On a gantry's drive shaft a pinion sits 49 mm away from the nearest ball bearing. An M6 screw in the shaft's end clamps the pinion towards the bearing with about 8 kN, and something has to pass that force on.

The shaft is 29.98 mm in diameter there. The pinion's hub is 43 mm across. The bearing is a 6206 with seals; only its inner ring, 40.4 mm across and with a 1 mm chamfer at its 30 mm bore, may be touched. From 30 mm behind the pinion onward the piece runs inside a 55 mm opening in the bearing's housing, which stands still while the shaft turns at 300 rpm.

It should slip on by hand, and it sees indoor air with a little grease. 100 a year.

A sleeve on the shaft does this, and its two ends face different neighbours. At the pinion it is 43 mm in diameter, like the hub, and supports the hub's face out to its rim. At the bearing it is 38 mm, so it presses on the 40.4 mm inner ring and stays off the seal. The thick part is 26 mm long.

The length of 49 mm is the gap itself, and both faces must be square, or the clamping force would bend the shaft. Between the chamfer of the ring's bore and its own, the thin end bears from 32 to 37 mm in diameter. That is about 270 mm², so 8 kN gives 30 MPa, little for C45.

The bore is 30.2 mm, 0.2 mm over the shaft, so it slides on by hand. In the housing's opening 8.5 mm stays free all round.

It is turned and bored from bar, parted off, faced to length and blackened. A 0.5 mm chamfer breaks the outer edge at the bearing.

The model, in OpenSCAD:

```openscad
// Pinion spacer.

$fn = 96;

LEAD_IN = 0.5;
SPAN = 1600;
BEAM_W = 170;
RACK_SEAT_T = 5;
PINION_L = 40;
HUB_D = 43;
X_PINION_GAP = 3;
HANGERS = [258, 610];
BEARING_BORE = 30;
BEARING_W = 16;
SHAFT_TIP = SPAN / 2 - BEAM_W / 2 - RACK_SEAT_T - X_PINION_GAP;
SHOULDERS = [SHAFT_TIP - HANGERS[1] + BEARING_W / 2, SHAFT_TIP - HANGERS[0] - BEARING_W / 2];
SPACER_L = SHOULDERS[0] - BEARING_W - PINION_L;
SPACER_COLLAR = 26;
SPACER_D = 38;
SPACER_BORE = BEARING_BORE + 0.2;

eps = 0.01;

module spacer() {
    difference() {
        rotate_extrude()
            polygon([
                [0, 0],
                [HUB_D / 2, 0],
                [HUB_D / 2, SPACER_COLLAR],
                [SPACER_D / 2, SPACER_COLLAR],
                [SPACER_D / 2, SPACER_L - LEAD_IN],
                [SPACER_D / 2 - LEAD_IN, SPACER_L],
                [0, SPACER_L]
            ]);
        translate([0, 0, -eps])
            cylinder(d = SPACER_BORE, h = SPACER_L + 2 * eps);
    }
}

spacer();
```
